A burner's air supply is set by how far a disc stands off the intake. This is the disc.

The intake is a flat ring, 61 mm inside and 72 mm outside. The disc rides on a fixed sleeve on the same axis, threaded M42 x 2. The sleeve's thread stops 6 mm short of the intake face, where a cone begins. The disc must close flat on the ring, open to at least 20 mm and stay square to the axis at every setting.

A separate lock ring, 54 mm across, jams against the disc's back with 4 N m, and the disc must be held still meanwhile with a pin spanner for 3 mm holes. The intake is in fresh air outside a hot oven, and the setting is changed a few times in the burner's life. Production is 5,000 a year.

A threaded disc gives a fine setting: one turn moves it 2 mm. It is turned from S355 steel and blackened, enough for a part that stays dry and seldom moves.

The flange is 72 mm across, like the ring, and its flat face overlaps the 61 mm mouth by 5 mm all round. It is 5 mm thick. A 5 mm thread would lose the sleeve entirely at the closed end, where the last 6 mm have no thread. A hub behind the flange makes the thread 12 mm long and leaves 6 mm engaged, three full pitches.

The hub is 54 mm across, the same as the lock ring, so the two faces meet fully and one spanner size fits both. Four holes of 3 mm, 3.5 mm deep, sit round it at 90 degrees, so one is always within reach. The flange's edges are chamfered by 0.5 mm.

The model, in OpenSCAD:

```openscad
// Air shutter. z = 0 is the face that closes the intake.

$fn = 180;

HOLDER_D = 42;
SHUTTER_D = 72;
SHUTTER_T = 5;
SHUTTER_L = 12;
NUT_D = 54;
NUT_L = 6.5;
// for pin spanners on shutter and locknut
SPANNER_HOLE = 3;
SPANNER_DEEP = 3.5;
SPANNER_TURNS = [0, 90, 180, 270];

CHAMFER = 0.5;
FILLET = 0.8;
eps = 0.01;

// A blind hole from z = 0 down, with the point of a 140 degree drill.
module drilled(d, deep) {
    rotate_extrude()
        polygon([
            [0, eps],
            [d / 2, eps],
            [d / 2, -deep],
            [0, -deep - d / 2 * tan(20)]
        ]);
}

// Drilled inward, round a ring that ends at that height.
module spanner_holes(end) {
    for (turn = SPANNER_TURNS)
        rotate([0, 0, turn])
            translate([NUT_D / 2, 0, end + NUT_L / 2])
                rotate([0, 90, 0])
                    drilled(SPANNER_HOLE, SPANNER_DEEP);
}

// Disc and hub with the bore, from the half section in (radius, z).
module body() {
    rotate_extrude()
        polygon(concat(
            [
                [HOLDER_D / 2, 0],
                [SHUTTER_D / 2 - CHAMFER, 0],
                [SHUTTER_D / 2, -CHAMFER],
                [SHUTTER_D / 2, -SHUTTER_T + CHAMFER],
                [SHUTTER_D / 2 - CHAMFER, -SHUTTER_T]
            ],
            // fillet between disc and hub
            [for (i = [0 : 12])
                let (a = 90 + i * 90 / 12)
                [NUT_D / 2 + FILLET + FILLET * cos(a),
                 -SHUTTER_T - FILLET + FILLET * sin(a)]],
            [
                [NUT_D / 2, -SHUTTER_L],
                [HOLDER_D / 2, -SHUTTER_L]
            ]
        ));
}

difference() {
    body();
    spanner_holes(-SHUTTER_L);
}
```
